Above each wheel of a field robot this piece catches mud, and it must bear a hand leaning on its outer edge with 150 N. The tyre is 330 mm across and 114 mm wide, with its inner side 11 mm from the body's flat side panel; its shoulders are round, so near the outer side its radius is about 160 mm. The panel has two M6 threads, 157 mm above the axle and 35 mm to each side of it. The robot's width is set by the tyres and may not grow; twelve are needed a year.

I follow the tyre with three flats, not a rolled curve, because a brake makes those in two bends. The top lies 177 mm above the axle, 12 mm over the tread, and the ends slope down 38 mm, staying clear of it. It reaches 122 mm from the panel, 3 mm short of the tyre's outer side, so it adds no width.

A flange 124 mm wide turns down against the panel and takes the two screws. The hand's load makes 150 × 122 = 18.3 N m there; across the holes 3.04 mm sheet has 111 × 3.04² / 6 = 171 mm³, so 107 MPa, and 5052-H32 yields at 193.

The outer edge is turned down by 15 mm, which stiffens it and gives the hand no sharp edge. That lip is in three lengths, each 12 mm shorter than its flat, so they don't collide when the top is bent. The piece is tumbled and powder coated.

CAD program (OpenSCAD, mm):

```openscad
// Mudguard. Its top's underside on z = 0, the flange against the side panel on x = 0.

$fn = 96;

SHEET = 3.04;
BEND_R = 4; // inner radius
CLEAR = 6.6; // clearance hole for M6
GUARD_W = 122;
GUARD_TOP = 72;
GUARD_END = 116;
GUARD_DROP = 38;
GUARD_LIP = 15;
GUARD_SCREWS = [-35, 35];
GUARD_SCREW_DROP = 20;

corner = BEND_R + SHEET;
face = [[-GUARD_END, -GUARD_DROP], [-GUARD_TOP, 0], [GUARD_TOP, 0], [GUARD_END, -GUARD_DROP]];
slope = atan2(GUARD_DROP, GUARD_END - GUARD_TOP);
bend_y = GUARD_TOP - BEND_R * tan(slope / 2); // where the flat top ends

function arc(centre, r, from, to) =
    let (n = ceil($fn * abs(to - from) / 360))
    [for (i = [0:n]) let (a = from + (to - from) * i / n) centre + r * [cos(a), sin(a)]];

function reversed(points) = [for (i = [len(points) - 1:-1:0]) points[i]];

// One face of the bent top in section, with radius r at its bends.
function skin(r) = concat(
    [face[0] + (r - BEND_R) * [-sin(slope), cos(slope)]],
    arc([-bend_y, -BEND_R], r, 90 + slope, 90),
    arc([bend_y, -BEND_R], r, 90, 90 - slope),
    [face[3] + (r - BEND_R) * [sin(slope), cos(slope)]]
);

module top() {
    translate([corner, 0, 0])
        rotate([90, 0, 90])
            linear_extrude(GUARD_W - 2 * corner)
                polygon(concat(skin(corner), reversed(skin(BEND_R))));
}

// A flange that starts at a sheet's edge, out along x and down along -z:
// the origin lies on the outer face, where the bend begins.
module lip(width, height) {
    rotate([90, 0, 0])
        linear_extrude(width, center = true)
            polygon(concat(
                [[-1, 0]],
                arc([0, -corner], corner, 90, 0),
                [[corner, -height], [BEND_R, -height]],
                arc([0, -corner], BEND_R, 0, 90),
                [[-1, -SHEET]]
            ));
}

difference() {
    union() {
        top();

        // flange against the side panel
        translate([corner, 0, SHEET])
            mirror([1, 0, 0])
                lip(2 * GUARD_TOP - 20, GUARD_SCREW_DROP + 14);

        // lips along the outer edge
        for (i = [0:2]) {
            run = face[i + 1] - face[i];
            middle = (face[i] + face[i + 1]) / 2;
            translate([GUARD_W - corner, middle[0], middle[1]])
                rotate([atan2(run[1], run[0]), 0, 0])
                    translate([0, 0, SHEET])
                        lip(norm(run) - 12, GUARD_LIP);
        }
    }

    for (y = GUARD_SCREWS)
        translate([0, y, -GUARD_SCREW_DROP])
            rotate([0, 90, 0])
                cylinder(d = CLEAR, h = 30, center = true);
}
```
